- Holds the outer ring of a motor's front bearing in its bracket, without end play.
- Datum: the ring's rear face and the shaft's axis.
- Bearing: 47 mm outside; its inner ring, 28.6 across, turns and must not be touched, nor its shield.
- Bracket: a round recess 75.3 across, whose floor lies up to 0.2 below the datum, with three M4 threads on a 60 circle, 120° apart.
- Shaft: 27 across up to 4 behind the datum, then widening to 32.
- The turning winding starts 7 behind the datum and reaches past the screws. Keep at least 2 clear of it, screws included.
- Thrust: up to 80 N, from rotor and pulley when the motor stands shaft up.
- Dry inside, warm. 6,000 a year.

A flat ring does this job, so it is pierced and blanked from mild steel strip, then countersunk.

The 41 mm bore leaves a 3 mm wide band pressing on the 47 mm outer ring, and stays 6 mm clear of the inner ring all round. The 75 mm outside drops into the recess with 0.3 mm of play. The ring doesn't rest on the recess's floor, so all the screws' force goes into the bearing.

Thickness comes from the space behind. Pan heads would stand in the way of the winding, so the screws are countersunk. Their heads sink 2.2 mm into 4 mm of steel, which leaves 1.8 mm under them. The back is flush, 3 mm from the winding. Three screws share 80 N, so stiffness and flatness matter here, not strength.

CAD program (build123d, mm):

```python
"""Bearing retainer."""

from build123d import *

CLEAR = {3: 3.4, 4: 4.5, 5: 5.5}
SUNK_HEAD = 8.96
RETAINER_T = 4
RETAINER_BORE = 41
RETAINER_D = 75
RETAINER_R = 30
RETAINER_ANGLES = (90, 210, 330)


def outline(corners, plane=Plane.XY):
    """A closed figure; a corner (x, y, radius) is rounded."""
    if sum(a[0] * b[1] - b[0] * a[1] for a, b in zip(corners, [*corners[1:], corners[0]])) < 0:
        corners = corners[::-1]
    with BuildSketch(plane) as figure:
        Polygon(*[c[:2] for c in corners], align=None)
        for x, y, radius in (c for c in corners if len(c) == 3):
            fillet(figure.vertices().sort_by_distance((x, y, 0))[0], radius)
    return figure.sketch


def turned(corners):
    """The solid that a half section (radius, z) gives about Z."""
    with BuildPart() as solid:
        revolve(outline(corners, Plane.XZ), Axis.Z)
    return solid.part


def ring(bore, outside, z0, z1):
    return turned([(bore / 2, z0), (outside / 2, z0), (outside / 2, z1), (bore / 2, z1)])


def spots(r, angles, z=0, flip=False):
    """Places on a circle, with X outward; flip turns their Z forward."""
    return [Rot(0, 0, a) * Pos(r, 0, z) * Rot(180 * flip, 0, 0) for a in angles]


with BuildPart() as retainer:
    add(ring(RETAINER_BORE, RETAINER_D, 0, RETAINER_T))
    with Locations(spots(RETAINER_R, RETAINER_ANGLES, RETAINER_T)):
        CounterSinkHole(CLEAR[4] / 2, SUNK_HEAD / 2, counter_sink_angle=90)

result = retainer.part
```
